- Carries a toy car's two driven wheels and the gear that turns them.
- Datum: the car's middle; the gear is on the plus side.
- Bearings: plain 2.2 mm holes, with outer wall faces at ±10 mm. The axle is slid in from the plus side.
- Gear: 3.1 mm long, inner end at 12.2 mm, 2.5 mm bore with ribs on a 2.3 mm circle. It is pressed on from the plus end and must stop exactly there.
- Wheels: blind bores from 22 to 30 mm out, 2.1 mm wide with ribs on a 1.9 mm circle.
- Spacer: a loose tube on the minus side, 4 mm across and 11.7 mm long, between wall and wheel. It stops the axle from sliding toward plus.
- Sideways pushes on a wheel must not load the gear's fit.
- Loads: 4.2 mN m, and 12.5 N on each wheel at 33.5 mm.
- Quantity: 20,000 a year.

Something solid must stand between wall and gear, both to stop the gear and to take side thrust. A collar upset from the wire itself cannot slip. It is 4 mm across and 1.9 mm long, from 10.3 to 12.2 mm, which leaves 0.3 mm to the wall.

Next to it the gear's seat is 2.4 mm, while the rest of the shaft is 2 mm. The gear's ribs therefore pass over the wheel's knurl, about 2.1 mm, without being scraped. A short cone leads them on to the seat.

Drawn C45 wire is headed in three blows: two gather metal for the seat, the third upsets the collar. The 12.5 N wheel load bends the 2 mm shaft with about 380 MPa at the bearing, which this wire bears. Small 0.2 mm fillets ease the collar's corners. The shaft is 60 mm long, to the floors of the wheel bores.

CAD program (FreeCAD, mm):

```python
"""Drive axle. The plain axle with a collar, which stops the gear and takes the side thrust, and a knurled seat for the gear."""

import FreeCAD as App
import Part
from FreeCAD import Vector

LEAD_IN = 0.3
SHAFT_D = 2
AXLE_L = 60
THRUST_D, THRUST_L, THRUST_EDGE = 4, 1.9, 0.2  # the drive axle's collar, between block and gear
GEAR_SEAT_D = 2.4  # larger than the wheel's knurl, so that the gear passes that freely
END_PLAY = 0.3  # each side of a block
GEAR_W = 1.5
GEAR_HUB_L = 0.8
GEAR_L = GEAR_W + 2 * GEAR_HUB_L
BLOCK_W = 20
SIDE_X = BLOCK_W / 2
THRUST_X = SIDE_X + END_PLAY
GEAR_X = THRUST_X + THRUST_L


def make_axle():
    # Each end has a plain pilot 4.5 mm long, then a straight knurl 3 mm long, which holds the wheel; the knurls are drawn plain
    axle = Part.makeCylinder(SHAFT_D / 2, AXLE_L, Vector(0, 0, -AXLE_L / 2))
    return axle.makeChamfer(LEAD_IN, [e for e in axle.Edges if isinstance(e.Curve, Part.Circle)])


collar = Part.makeCylinder(THRUST_D / 2, THRUST_L, Vector(0, 0, THRUST_X))
gear_seat = Part.makeCylinder(GEAR_SEAT_D / 2, GEAR_L - LEAD_IN, Vector(0, 0, GEAR_X))
seat_lead_in = Part.makeCone(GEAR_SEAT_D / 2, SHAFT_D / 2, LEAD_IN, Vector(0, 0, GEAR_X + GEAR_L - LEAD_IN))
axle = make_axle().multiFuse([collar, gear_seat, seat_lead_in]).removeSplitter()

collar_edges = [
    e for e in axle.Edges
    if isinstance(e.Curve, Part.Circle) and THRUST_X - LEAD_IN < e.CenterOfMass.z < GEAR_X + LEAD_IN
]
axle = axle.makeFillet(THRUST_EDGE, collar_edges)

result = axle
Part.show(result)
```
